Top of a servo: it closes the gearbox and carries the servo in a helicopter. Datum: joint with the deck, middle of the 40.5 x 20 case; mm.

- Mounting plate at z 0.9, cut-out 41 x 20.5; grommet holes 4.5 on 48.4 x 10, open outwards by 2.6.
- Bushes 3.2 x 1.6 at x -10.4 and -1.4, mouths at z 10.3; 141 N.
- Output, x 9.6: bearing 10 x 2.5, top at z 12.9, 194 N. A 6 mm shaft leaves; the horn turns above z 14.7.
- Largest wheel: 16.65 across at x 9.6, z 3.6 to 7.1.
- Third wheel: 14.44 across at x -1.4, z 7.55 to 9.75.
- Stop pin, 2 across, 5.7 from the output axis, tip at z 9.4 with a 0.2 chamfer: stop it 96° either side of +x, 207 N.
- Deck: dowel seats 3.82, 1.75 deep, at (±17.5, -7.25), one slotted. 2 mm screws enter 6.5 at (±17.5, ±7.25).
- Damp air; 20,000 yearly.

The bushes, bearing and dowels must stay in line with each other, so one mould core forms them all, in PBT-GF30 that doesn't swell. Walls are 1.2 mm with 1 degree of draft inside, which still leaves the largest wheel about 0.35 mm on each side.

The bearing's seat is 9.98 mm for a light press and is relieved over the inner ring. The shaft leaves through a 6.4 mm hole. Two dowels, 3.8 mm across and hollow, surround the screws of one side. All four screws form their own thread in 1.6 mm pilots, 7 mm deep.

Two lugs hang from the roof to stop the pin. They overlap it by 1.8 mm, or 1.6 mm without its chamfer, and their seats fit its round. The bearing's way in past the lugs leaves each seat only about 1.6 mm of the pin's 2 mm width, so 207 N gives 207 / (1.6 x 1.6) = 81 MPa, where PBT-GF30 breaks at about 130 MPa. Ribs tie the lugs to the side walls.

The ears are 2.2 mm thick, each with a rib 2.1 mm high. The roof has sloping shoulders, a label recess and five shallow ribs.

The model, in FreeCAD:

```python
"""Gear cover."""

import math
import FreeCAD as App
import Part
from FreeCAD import Vector


class Gear:
    def __init__(self, module, teeth, shift, backlash):
        self.module, self.teeth, self.shift = module, teeth, shift
        self.backlash = backlash  # backlash comes off the teeth of each gear, least where the horn feels it most


class Seat:
    def __init__(self, name, x, d, mouth, depth):
        self.name, self.x, self.d = name, x, d
        self.mouth, self.depth = mouth, depth  # a negative depth goes down


LENGTH = 40.5
WIDTH = 20
WALL, DRAFT, OUTER_DRAFT = 1.2, 1, 0.7
CAP_H, CASE_H, DECK_H = 5.2, 14.9, 3.3
Z_CASE = CAP_H
Z_DECK = Z_CASE + CASE_H
Z_COVER = Z_DECK + DECK_H
LEAD_IN = 0.3
SCREW_INSET = 2.75
SCREW_X, SCREW_Y = LENGTH / 2 - SCREW_INSET, WIDTH / 2 - SCREW_INSET
CORNERS = [(sx * SCREW_X, sy * SCREW_Y) for sx in (-1, 1) for sy in (-1, 1)]
SCREW_CLEAR_D, SCREW_PILOT_D, SCREW_BOSS_R = 2.2, 1.6, 2.0
SPIGOT_D = 3.8
DOWEL_H = 1.5
DOWELS = [(x, y) for x, y in CORNERS if y < 0]
MOTOR_PINION, FIRST_WHEEL = Gear(0.3, 11, 0.4, 0.02), Gear(0.3, 49, -0.4, 0.02)  # 0.3 is the finest hob
THIRD_WHEEL = Gear(0.4, 35, -0.4, 0.02)
THIRD_PINION, OUTPUT_WHEEL = Gear(0.5, 12, 0.3, 0.01), Gear(0.5, 32, -0.3, 0.02)
TIP_RELIEF = 0.1  # off each blank's diameter, in modules
X_OUTPUT = 9.6
X_MIDDLE = X_OUTPUT - OUTPUT_WHEEL.module * (THIRD_PINION.teeth + OUTPUT_WHEEL.teeth) / 2
X_MOTOR = X_MIDDLE - FIRST_WHEEL.module * (MOTOR_PINION.teeth + FIRST_WHEEL.teeth) / 2
TRAVEL, OVERTRAVEL = 90, 6  # the controller's limit to each side of neutral, and from there on to the stop
END_FLOAT, OUTPUT_FLOAT = 0.3, 0.2  # of the gears on each pin, and of the output between its bearings
SLIP = 0.05
LIGHT_PRESS = 0.02
PIN_D = 2
BUSH_D = 3.2
BUSH_FLANGE_T = 0.3
BUSH_LEAD_IN = 0.2
BUSH_POCKET = 1.7
BUSH_BOSS_D = 5.6
LOWER_BEARING = (5, 8, 2.5)  # MR85
UPPER_BEARING = (6, 10, 2.5)  # MR106
DECK_BOSS_H = 2.9
FIRST_PINION_L = 3.5
THIRD_PINION_L = 6.3
UPPER_SEAT_Z = 13.1
STOP_PIN_R = 5.7
COVER_H, COVER_CORNER_R = 12.9, 1.2
EAR_Z, EAR_T, EAR_SPAN, EAR_WIDTH, EAR_CORNER_R = 0.9, 2.2, 53.8, 19.7, 1.4
MOUNT_X, MOUNT_Y, MOUNT_D, MOUNT_SLOT = 48.4, 10, 4.5, 2.6  # standard servo mounting pattern
EAR_RIB_T, EAR_RIB_H, EAR_RIB_L = 1.1, 2.1, 6.1
SHOULDER_FRONT_Z, SHOULDER_PEAK_Z, SHOULDER_REAR_Z = 7.6, 12.0, 8.9
SHOULDER_FRONT_X, SHOULDER_PEAK_X, SHOULDER_REAR_X = -18, (1.5, 9), 15.3
SHOULDER_BLEND_R, COVE_R = 4, 1.2
NICK_L, NICK_H = 1.7, 0.4
HUMP_Z, HUMP_DRAFT, HUMP_EDGE_R, HUMP_CORNER_R = 6, 3, 0.4, 2
HUMP_FRONT, HUMP_WIDEST, HUMP_REAR = (-22, 6.6), (6, 9.7), (19.1, 8.9)  # x and half width at its foot
HUMP_BLEND_R = 30
NOSE_Z, NOSE_X, NOSE_R, CHIN_R = 9.3, -15.9, 1.5, 1.2
LABEL_X, LABEL_L, LABEL_W, LABEL_R, LABEL_T, LABEL_PLAY = -10.4, 8.4, 13.6, 0.7, 0.15, 0.1
PLATFORM_H, PLATFORM_R, PLATFORM_FRONT_W = 0.3, 7.9, 11.2
PLATFORM_X, PLATFORM_FLARE_X, PLATFORM_ARC_X, PLATFORM_END_X = -5.5, -1.2, 12.2, 17.9
TOP_RIBS, TOP_RIB_PITCH, TOP_RIB_W, TOP_RIB_H, TOP_RIB_X, TOP_RIB_END_R = 5, 1.8, 1.0, 0.2, -5.0, 10.0
BOSS_D, BOSS_H, RING_D, RING_H, SHAFT_HOLE_D = 13.7, 0.6, 10.2, 0.3, 6.4
SEAT_BOSS_D, SEAT_BOSS_Z, SEAT_RELIEF_D, SEAT_RELIEF_H = 12.4, 10.3, 8.6, 0.2
LUG_Y, LUG_Z, LUG_L, LUG_W, LUG_RIB_T, LUG_CLEAR = 4.5, 7.6, 4.6, 2.9, 1.2, 0.4
LUG_BEARING_CLEAR = 0.2
GUSSET_Y, GUSSET_L, GUSSET_W = 6.3, 3, 1.6
SCREW_PILOT_DEPTH = 7.0
Z_DECK_BOSS = Z_DECK + DECK_BOSS_H
Z_OUTPUT = Z_DECK_BOSS - LOWER_BEARING[2]
Z_FIRST = Z_DECK_BOSS + BUSH_FLANGE_T + END_FLOAT / 3
Z_THIRD = Z_FIRST + FIRST_PINION_L + END_FLOAT / 3
Z_COVER_BOSS = Z_THIRD + THIRD_PINION_L + END_FLOAT / 3 + BUSH_FLANGE_T
Z_UPPER_BEARING = Z_OUTPUT + UPPER_SEAT_Z + OUTPUT_FLOAT
STOP_ANGLE = TRAVEL + OVERTRAVEL
X_LUG = X_OUTPUT + STOP_PIN_R * math.cos(math.radians(STOP_ANGLE))
Y_STOP = STOP_PIN_R * math.sin(math.radians(STOP_ANGLE))
UPPER_SEAT_TOP = Z_UPPER_BEARING + UPPER_BEARING[2] - Z_COVER
COVER_SEATS = [
    Seat("second pinion's bush", X_MOTOR, BUSH_D, Z_COVER_BOSS - Z_COVER, BUSH_POCKET),
    Seat("middle bush", X_MIDDLE, BUSH_D, Z_COVER_BOSS - Z_COVER, BUSH_POCKET),
    Seat("upper bearing", X_OUTPUT, UPPER_BEARING[1] - LIGHT_PRESS, SEAT_BOSS_Z, UPPER_SEAT_TOP - SEAT_BOSS_Z)]


def tip_d(gear):
    return gear.module * (gear.teeth + 2 + 2 * gear.shift - TIP_RELIEF)


def outline(corners, z=0, inset=0):
    """Closed wire round corners given as (x, y, radius); inset moves the sides of a convex one inwards."""
    turns = []
    for i, (x, y, r) in enumerate(corners):
        corner = Vector(x, y, z)
        before, after = corners[i - 1], corners[(i + 1) % len(corners)]
        back = (Vector(before[0], before[1], z) - corner).normalize()
        ahead = (Vector(after[0], after[1], z) - corner).normalize()
        inward = (back + ahead).normalize()
        half = back.getAngle(ahead) / 2
        corner = corner + inward * (inset / math.sin(half))
        if r:
            r -= inset
        run = r / math.tan(half)
        turns.append((corner + back * run, corner + inward * (r / math.sin(half) - r), corner + ahead * run, r))
    edges = []
    for i, (start, middle, end, r) in enumerate(turns):
        last = turns[i - 1][2]
        if (start - last).Length > 1e-6:
            edges.append(Part.LineSegment(last, start).toShape())
        if r:
            edges.append(Part.Arc(start, middle, end).toShape())
    return Part.Wire(edges)


def rectangle(x, y, length, width, r=0):
    """Corners of a rectangle centred on x, y."""
    return [(x + sx * length / 2, y + sy * width / 2, r) for sx, sy in ((-1, -1), (1, -1), (1, 1), (-1, 1))]


def prism(corners, z, height, taper=0):
    """Upright solid from z; its walls lean inwards by taper degrees."""
    if not taper:
        return Part.Face(outline(corners, z)).extrude(Vector(0, 0, height))
    inset = height * math.tan(math.radians(taper))
    return Part.makeLoft([outline(corners, z), outline(corners, z + height, inset)], True, True)


def crosswise(corners, half_width):
    """Solid with a side view given as (x, z, radius), reaching half_width to each side."""
    side = Part.Face(outline(corners)).rotated(Vector(0, 0, 0), Vector(1, 0, 0), 90)
    return side.translated(Vector(0, -half_width, 0)).extrude(Vector(0, 2 * half_width, 0))


def corner_blocks(radius):
    """Four blocks that fill the case's corners and are rounded about the screws."""
    size = 4 * SCREW_INSET
    return [prism(rectangle(x + math.copysign(size / 2 - radius, x), y + math.copysign(size / 2 - radius, y), size, size, radius),
                  0, COVER_H, -DRAFT) for x, y in CORNERS]


def spigot_section(z, way, height):
    """A locating spigot with its lead-in, standing up or down from z."""
    r, tip = SPIGOT_D / 2, z + way * height
    return [(0, z), (r, z), (r, tip - way * LEAD_IN), (r - LEAD_IN / 2, tip), (0, tip)]


def pocket_section(d, mouth, depth, lead_in):
    """A round pocket with its lead-in; a negative depth goes down from the mouth."""
    return [(0, mouth), (d / 2 + lead_in, mouth), (d / 2, mouth + math.copysign(lead_in, depth)), (d / 2, mouth + depth), (0, mouth + depth)]


def round_form(points):
    """Round piece from its half section (radius, z)."""
    section = Part.makePolygon([Vector(r, 0, z) for r, z in points + points[:1]])
    return Part.Face(section).revolve(Vector(0, 0, 0), Vector(0, 0, 1), 360)


def seat_form(seat):
    form = round_form(pocket_section(seat.d, seat.mouth, seat.depth, BUSH_LEAD_IN if seat.d == BUSH_D else LEAD_IN))
    return form.translated(Vector(seat.x, 0, 0))


def roof_block(inset):
    """All that lies under the cover's roof, smaller all round by inset: two sloping shoulders, and between them the hump with its nose."""
    end = LENGTH / 2 + 4
    front, widest, rear = [(x, y - inset) for x, y in (HUMP_FRONT, HUMP_WIDEST, (HUMP_REAR[0] - inset, HUMP_REAR[1]))]
    top, nose_x, chin_z = COVER_H - inset, NOSE_X + 0.4 * inset, NOSE_Z - 0.4 * inset

    def wall_x(z):
        return inset - LENGTH / 2 + (z - EAR_Z) * math.tan(math.radians(OUTER_DRAFT))

    half = [(*front, 0), (*widest, HUMP_BLEND_R), (*rear, HUMP_CORNER_R - inset / 2)]
    hump = prism([(x, -y, r) for x, y, r in half] + half[::-1], HUMP_Z, COVER_H, HUMP_DRAFT)
    ridge = [(-end, SHOULDER_FRONT_Z, 0), (SHOULDER_FRONT_X, SHOULDER_FRONT_Z, SHOULDER_BLEND_R),
             *((x, SHOULDER_PEAK_Z, SHOULDER_BLEND_R) for x in SHOULDER_PEAK_X),
             (SHOULDER_REAR_X, SHOULDER_REAR_Z, SHOULDER_BLEND_R), (end, SHOULDER_REAR_Z, 0)]
    shoulders = crosswise([(-end, -1, 0), (end, -1, 0)] + [(x, z - inset, r) for x, z, r in ridge[::-1]], WIDTH)
    roof = hump.fuse(shoulders)
    if not inset:
        # Coves where the hump rises from the shoulders
        coves = [e for e in roof.Edges if e.CenterOfMass.x > front[0] + 1
                 and all(abs(v.Y) < WIDTH / 2 and v.Z < COVER_H for v in e.Vertexes)]
        roof = roof.makeFillet(COVE_R, coves)
    nose = crosswise([(wall_x(-1), -1, 0), (LENGTH, -1, 0), (LENGTH, top, 0), (nose_x, top, NOSE_R),
                      (wall_x(chin_z), chin_z, CHIN_R)], 2 * WIDTH)
    roof = roof.common(nose)
    if not inset:
        crown = max(roof.Faces, key=lambda f: f.CenterOfMass.z)
        roof = roof.makeFillet(HUMP_EDGE_R, [max(crown.Edges, key=lambda e: e.CenterOfMass.x)])
    return roof


def cover_skin():
    """The cover's outer body."""
    # Walls, drafted from the ears' underside, up to the roof
    plan = rectangle(0, 0, LENGTH, WIDTH, COVER_CORNER_R)
    skin = prism(plan, EAR_Z, COVER_H, OUTER_DRAFT).common(roof_block(0))
    # Skirt below the ears, with a nick at each corner of the seam
    skirt = prism(plan, 0, EAR_Z)
    skirt = skirt.cut([prism([(x - NICK_L, y, 0), (x, y - NICK_L, 0), (x + NICK_L, y, 0), (x, y + NICK_L, 0)], 0, NICK_H)
                       for x, y, r in rectangle(0, 0, LENGTH, WIDTH)])
    # Ears with open holes, and a rib on each
    ears = prism(rectangle(0, 0, EAR_SPAN, EAR_WIDTH, EAR_CORNER_R), EAR_Z, EAR_T)
    holes = [Part.makeCylinder(MOUNT_D / 2, EAR_T, Vector(x, y, EAR_Z)) for x, y, r in rectangle(0, 0, MOUNT_X, MOUNT_Y)]
    slots = [prism(rectangle(x, y, MOUNT_D, MOUNT_SLOT), EAR_Z, EAR_T)
             for x, y, r in rectangle(0, 0, MOUNT_X + MOUNT_D, MOUNT_Y)]
    ears = ears.cut(holes + slots)
    ears = ears.makeFillet(LEAD_IN, [e for e in ears.Edges if e.BoundBox.ZLength > EAR_T / 2
                                     and abs(e.CenterOfMass.x) > EAR_SPAN / 2 - 0.01
                                     and abs(e.CenterOfMass.y) < MOUNT_Y / 2 + MOUNT_SLOT / 2 + 0.01])
    ear_top, foot, root = EAR_Z + EAR_T, LENGTH / 2 + EAR_RIB_L, LENGTH / 2 - 0.1
    ear_ribs = crosswise([(-foot, ear_top, 0), (foot, ear_top, 0), (root, ear_top + EAR_RIB_H, 0), (-root, ear_top + EAR_RIB_H, 0)],
                         EAR_RIB_T / 2)
    skin = skin.fuse(skirt).fuse(ears).fuse(ear_ribs)
    # Platform with five ribs, and the two-step bearing boss
    half = [(PLATFORM_X, PLATFORM_FRONT_W / 2, 0), (PLATFORM_FLARE_X, PLATFORM_R, 0),
            (PLATFORM_ARC_X + PLATFORM_R, PLATFORM_R, PLATFORM_R)]
    platform = prism([(x, -y, r) for x, y, r in half] + half[::-1], COVER_H, PLATFORM_H, 20)
    platform = platform.common(prism(rectangle(0, 0, 2 * PLATFORM_END_X, WIDTH), COVER_H, PLATFORM_H, 20))
    z = COVER_H + PLATFORM_H
    rib_end = Part.makeCylinder(TOP_RIB_END_R, TOP_RIB_H, Vector(X_OUTPUT, 0, z))
    top_ribs = []
    for i in range(TOP_RIBS):
        y = (i - (TOP_RIBS - 1) / 2) * TOP_RIB_PITCH
        rib = Part.makeBox(X_OUTPUT - TOP_RIB_X, TOP_RIB_W, TOP_RIB_H, Vector(TOP_RIB_X, y - TOP_RIB_W / 2, z))
        top_ribs.append(rib.cut(rib_end))
    boss = Part.makeCone(BOSS_D / 2, BOSS_D / 2 - BOSS_H / 2, BOSS_H, Vector(X_OUTPUT, 0, z))
    ring = Part.makeCone(RING_D / 2, RING_D / 2 - RING_H, RING_H, Vector(X_OUTPUT, 0, z + BOSS_H))
    skin = skin.fuse([platform, boss, ring] + top_ribs).removeSplitter()
    # Recess for the label
    return skin.cut(prism(rectangle(LABEL_X, 0, LABEL_L + 2 * LABEL_PLAY, LABEL_W + 2 * LABEL_PLAY, LABEL_R + LABEL_PLAY),
                          COVER_H - LABEL_T, LABEL_T))


def stop_lugs():
    """Both stop lugs: a buttress and two ribs to the wall, clear of the upper bearing and the third wheel."""
    height = COVER_H - LUG_Z
    lug = prism(rectangle(X_LUG - LUG_L / 2, LUG_Y + LUG_W / 2, LUG_L, LUG_W), LUG_Z, height, -DRAFT)
    for x in (X_LUG, X_LUG - LUG_L + LUG_RIB_T):
        lug = lug.fuse(prism(rectangle(x - LUG_RIB_T / 2, LUG_Y + WIDTH / 4, LUG_RIB_T, WIDTH / 2), LUG_Z, height, -DRAFT))
    lug = lug.removeSplitter()
    for x, r in ((X_OUTPUT, UPPER_BEARING[1] / 2 + LUG_BEARING_CLEAR), (X_MIDDLE, tip_d(THIRD_WHEEL) / 2 + LUG_CLEAR)):
        lug = lug.cut(Part.makeCone(r, r - height * math.tan(math.radians(DRAFT)), height, Vector(x, 0, LUG_Z)))
    return [lug, lug.mirror(Vector(0, 0, 0), Vector(0, 1, 0))]


def gear_room():
    """The hollow of the cover, with the bosses and lugs that hang into it."""
    room = prism(rectangle(0, 0, LENGTH - 2 * WALL, WIDTH - 2 * WALL), 0, COVER_H, DRAFT)
    room = room.cut(corner_blocks(SCREW_BOSS_R)).common(roof_block(WALL))
    # Bosses for the two bushes and the upper bearing
    for x in (X_MOTOR, X_MIDDLE):
        room = room.cut(Part.makeCylinder(BUSH_BOSS_D / 2, COVER_H, Vector(x, 0, Z_COVER_BOSS - Z_COVER)))
    room = room.cut(Part.makeCylinder(SEAT_BOSS_D / 2, COVER_H, Vector(X_OUTPUT, 0, SEAT_BOSS_Z)))
    # Two lugs that end the stop pin's travel, each with a gusset over the pin and a seat that fits it
    for lug in stop_lugs():
        room = room.cut(lug)
    for side in (-1, 1):
        room = room.cut(prism(rectangle(X_LUG - LUG_RIB_T / 2 + GUSSET_L / 2, side * GUSSET_Y, GUSSET_L, GUSSET_W),
                              SEAT_BOSS_Z, COVER_H - SEAT_BOSS_Z, -DRAFT))
    for side in (-1, 1):
        room = room.fuse(Part.makeCylinder((PIN_D + SLIP) / 2, SEAT_BOSS_Z - LUG_Z, Vector(X_LUG, side * Y_STOP, LUG_Z)))
    return room.removeSplitter()


cover = cover_skin().cut(gear_room())
# Seats of the two bushes and of the MR106 bearing, which is relieved over its inner ring
for seat in COVER_SEATS:
    cover = cover.cut(seat_form(seat))
cover = cover.cut(Part.makeCylinder(SEAT_RELIEF_D / 2, SEAT_RELIEF_H, Vector(X_OUTPUT, 0, UPPER_SEAT_TOP)))
cover = cover.cut(Part.makeCylinder(SHAFT_HOLE_D / 2, COVER_H, Vector(X_OUTPUT, 0, UPPER_SEAT_TOP)))
# Hollow dowels, and pilot holes for the case screws
dowel = round_form(spigot_section(0, -1, DOWEL_H)).cut(Part.makeCylinder(SCREW_CLEAR_D / 2, DOWEL_H, Vector(0, 0, -DOWEL_H)))
for x, y in DOWELS:
    cover = cover.fuse(dowel.translated(Vector(x, y, 0)))
pilot = round_form(pocket_section(SCREW_PILOT_D, 0, SCREW_PILOT_DEPTH, LEAD_IN))
for x, y in CORNERS:
    cover = cover.cut(pilot.translated(Vector(x, y, 0)))

result = cover.removeSplitter()
Part.show(result)
```
